The top of a small air cylinder needs a cover that a fitter can unscrew by hand. Let z = 0 be the cylinder's top face. The cylinder has an M38 × 1 outside thread, 10 mm long, and a 32 mm bore.

Inside, a spring retainer pushes up at z = 0 on a ring between 16 and 24.2 mm diameter. The worst push is 452 N, with 6 bar under the piston at its upper stop. The room below must breathe freely to the air.

A 5.8 mm rod passes up the axis. A separate plastic guide, 30 mm across with a 2.5 mm flange, sits on top and centres the rod. Its three M3 × 6 screws are on a 9.5 mm radius at -60°, 30° and 120°; they must not touch the retainer. Its 2 mm air hole is on a 12.5 mm radius at 230°. 200 a year.

Hand removal asks for a light piece with a good grip: aluminium bar, turned to 42 mm and diamond-knurled all round.

The skirt reaches 8 mm down over the cylinder. A 2 mm relief at its root lets the thread finish, and leaves 6 mm of M38 × 1. The 452 N spread over that thread is only about 1.3 MPa in shear.

The top is 4 mm thick. The guide's M3 screws go 3.5 mm into its tapped holes, so they stop 0.5 mm short of the retainer. A 10 mm centre hole stays well clear of the 5.8 mm rod, since the guide does the centring.

A 2 mm hole lines up with the guide's air hole. The retainer's flange covers its inner half, but the outer half stays open to the room below.

The part in OpenSCAD (millimetres):

```openscad
// Cylinder cap. Diamond-knurled all round (the knurl is made but not drawn); it bears the spring and vents the room over the piston.

$fn = 96;
eps = 0.01;

LEAD = 0.7;
RELIEF = 2;
THREAD_CLEAR = 0.3;
CYLINDER_D = 38;
CAP_D = 42;
CAP_T = 4;
CAP_SKIRT = 8;
CAP_HOLE = 10;
CAP_CHAMFER = 1;
GUIDE_SCREWS = [-60, 30, 120];  // angles
GUIDE_SCREW_R = 9.5;
GUIDE_SCREW_D = 3;
VENT = 230;  // angle
VENT_R = 12.5;
VENT_D = 2;

module half_section() {
    relief_r = (CYLINDER_D + THREAD_CLEAR) / 2;
    polygon([
        [CAP_HOLE / 2, 0],
        [relief_r, 0],
        [relief_r, -RELIEF],
        [CYLINDER_D / 2, -RELIEF],
        [CYLINDER_D / 2, -CAP_SKIRT],
        [CAP_D / 2 - LEAD, -CAP_SKIRT],
        [CAP_D / 2, -CAP_SKIRT + LEAD],
        [CAP_D / 2, CAP_T - CAP_CHAMFER],
        [CAP_D / 2 - CAP_CHAMFER, CAP_T],
        [CAP_HOLE / 2, CAP_T]
    ]);
}

module hole(angle, radius, d) {
    rotate([0, 0, angle])
        translate([radius, 0, -eps])
            cylinder(d = d, h = CAP_T + 2 * eps);
}

difference() {
    rotate_extrude() half_section();
    for (angle = GUIDE_SCREWS)
        hole(angle, GUIDE_SCREW_R, GUIDE_SCREW_D);
    hole(VENT, VENT_R, VENT_D);
}
```
